- A raised band round the big round hinge bosses at the sides of a robot's neck, to make them look like machinery.
- Each boss is a steel tube, 114 mm in outside diameter and 130.5 mm long.
- Two bands go on each boss. Measured from the end nearer the neck, they begin at 75.5 and 101.5 mm.
- They should stand 3 to 5 mm proud and be narrow enough to read as separate lines.
- The bands go on over the tube's open end before the boss is built in.
- No load beyond hands and knocks. They must not rattle or turn.
- Painted with the neck; outdoors.
- 800 a year.

This is decoration that has to stay put. Turning the bands from the boss itself would mean starting from a much thicker tube and cutting most of it away. A separate flat ring is simpler: laser-cut from 4 mm S235 sheet, the sheet's thickness becomes the band's width.

The outside is 122 mm, so it stands 4 mm proud of the boss. The bore is 115.5 mm. A bore of 114.4 mm would slide along a tube of exactly 114 mm by hand, but ordinary welded tube may run 1% over size, to 115.1 mm, and that ring would then be 0.7 mm too small to go on. The larger bore leaves 0.4 mm to slide on such a tube, and the band still stands 3.4 mm proud. On a 114 mm tube the gap is 0.75 mm all round. On one that is 1% under size, 112.9 mm, it is 1.3 mm, and the band stands 4.6 mm proud. Short MIG welds close either gap. Three thin wedges keep the ring central while it is welded between them; pushed to one side of the smallest tube, it would stand 5.9 mm proud at the other. Welding stops it turning or rattling, which a glued or sprung band might do after years outdoors.

With 22 mm of bare tube between them, the two bands on a boss read as separate lines. The ring is the same from both faces, so it cannot go on the wrong way round. It is powder-coated with the finished neck.

The model, in CadQuery:

```python
"""Boss ring."""

import cadquery as cq

BOSS_D = 114
BOSS_OVER = 1.1  # ordinary welded tube may run 1% over size
BOSS_RING = (122, 4)

result = (
    cq.Workplane("XY")
    .circle(BOSS_RING[0] / 2)
    .circle((BOSS_D + BOSS_OVER + 0.4) / 2)
    .extrude(BOSS_RING[1])
)
```
